A robot's battery slides into a steel channel that is shut at both ends by 4 mm steel plates. We need something beside each channel wall for those plates to screw to.

The channel is bent from 3 mm sheet, 248 mm wide outside. Its floor is 37 mm above ground and its top 235; the lower corners are bent to an outer radius of 7.5 mm. Each end plate is 280 mm wide and has 5.5 mm holes at 132 mm either side of the centre line, 70 and 200 mm above ground.

One plate presses the battery home through two rubber buffers, with 260 N each, and is taken off whenever the battery is changed. The mounting faces must end flush with the channel. Four per robot, 400 a year, and they are coated together with the chassis.

The 3 mm channel wall is too thin to take an M5 screw in its edge, so each wall gets a flat steel lug welded to its outside. S235 welds to the channel without trouble.

The lug is a plain bar, 16 x 160 x 6 mm, laser-cut, drilled and tapped. The 16 mm width fills the space from the wall to the end plate's edge and puts the threads in the middle, 132 mm from the centre line.

It reaches from 55 to 215 mm above ground. The lower end thus stays on the flat wall above the bend, and the upper end clears the channel's top by 20 mm.

The buffers press with 520 N in all, so each of the plate's four screws sees about 130 N. Six millimetres give an M5 thread 7.5 turns, ample for that load and for repeated battery changes. Both holes go right through, so the tap runs out freely and no coating pools in them. A film of paint still jams an M5 thread, so both holes are plugged while the chassis is coated.

CAD program (CadQuery, mm):

```python
"""Door lug, drawn lying flat: y is the height above ground, x = 0 is the lug's own middle, 132 from the channel's centre line, and the end plate lies on the face z = 6."""

import cadquery as cq

LUG = (16, 160, 6)
DOOR_SCREW_Z = (70, 200)
TAP = 5  # M5, tapped through

result = (
    cq.Workplane("XY")
    .center(0, sum(DOOR_SCREW_Z) / 2)
    .box(*LUG, centered=(True, True, False))
    .faces(">Z")
    .workplane(origin=(0, 0, LUG[2]))
    .pushPoints([(0, z) for z in DOOR_SCREW_Z])
    .hole(TAP)
)
```
